The jet head of a pool robot turns in the cover's neck on a hollow spigot. This part goes on from below, keeps the head from lifting out, and forms the duct round the pump's impeller. 50,000 a year.

Heights are from the spigot's lower end face; mm.
- Spigot: 67.8 outside, 47.4 bore, with three pilot holes for 2.9 screws on a radius of 29.
- Neck: its underside is at +1.1, with a bore of 72.
- Between this part and the neck lies a loose PTFE washer, 70 × 80 × 0.5, which must stay centred.
- Impeller: 45 across, blades from -11.9 to -6.5.
- A fixed guard ends at -14.7 and must not be touched.

The pump lifts the head with about 5 N. The head makes half a turn in about a second, some hundreds of times an hour at most, in chlorinated water without grease.

The part slides on a PTFE washer in water and has to stay round near the blades. Acetal does both: it slides well, is stiff and hardly swells. It is injection moulded and parts in its flange, without slides.

The flange is 2.5 mm thick and 79 mm across, so it reaches well under the neck and carries nearly the whole washer. With the 0.5 mm washer on it, 0.6 mm of end float remains. A small lip, 1.3 mm high, stands round the spigot. It centres this part on the spigot and the washer on this part.

The duct below has the spigot's bore of 47.4 mm, so the water meets no step. From there it widens slightly downward for draft. That leaves 1.3 to 1.4 mm round the impeller, which allows for play of the head. The duct ends at -13.9, below the blades and 0.8 mm above the guard, and its mouth is flared to ease the water in.

The model, in build123d:

```python
"""Retainer, as it sits in the robot: z points up from the floor, and the spigot's lower end face, the brief's zero, is at z = SPIGOT_FOOT = 102.9."""

import math
from build123d import *

WALL = 2.5
DRAFT = 1
CLEAR = 3.2
COLLAR_Z = 104
DUCT_R, SPIGOT_R, SHROUD_Z, RETAINER_R, RETAINER_SCREW_R = 23.7, 34, 89, 39.5, 29
THRUST_T, HEAD_FLOAT, PILOT_LIP = 0.5, 0.6, 1.3
SPIGOT_FOOT = COLLAR_Z - THRUST_T - HEAD_FLOAT


def tan(degrees):
    return math.tan(math.radians(degrees))


def put(shape, places, mode=Mode.ADD):
    with Locations(*places):
        add(shape, mode=mode)


def posts(places, d, z0, z1, mode=Mode.ADD, lean=DRAFT):
    """Round bosses or cored pockets, d across at z0 and narrowing toward z1."""
    axis, high = Plane((0, 0, z0), x_dir=(1, 0, 0), z_dir=(0, 0, z1 - z0)), abs(z1 - z0)
    put(Solid.make_cone(d / 2, d / 2 - high * tan(lean), high, axis) if lean else Solid.make_cylinder(d / 2, high, axis), places, mode)


def holes(places, d, z0, z1):
    posts(places, d, z0, z1, Mode.SUBTRACT, 0)


def turned(*profile):
    """Revolves a profile of (radius, z) about z."""
    with BuildSketch(Plane.XZ) as section:
        Polygon(*profile, align=None)
    return Solid.revolve(section.sketch.face(), 360, Axis.Z)


def retainer_screws():
    return [tuple(place.position)[:2] for place in PolarLocations(RETAINER_SCREW_R, 3, -90)]


top = SPIGOT_FOOT
lip = [(SPIGOT_R + r, top + z) for r, z in ((0.85, 0), (0.85, 0.7), (0.65, PILOT_LIP), (0.2, PILOT_LIP), (0, 0.7), (0, 0))]  # centres the thrust washer, and finds the spigot
with BuildPart() as ring:
    add(turned((DUCT_R, top), (DUCT_R, SHROUD_Z + 12), (DUCT_R + 0.2, SHROUD_Z + 0.8), (DUCT_R + 0.8, SHROUD_Z), (DUCT_R + 1.8, SHROUD_Z), (DUCT_R + 2.1, top - WALL), (RETAINER_R, top - WALL), (RETAINER_R, top), *lip))
    holes(retainer_screws(), CLEAR, top - WALL, top)

result = ring.part
```
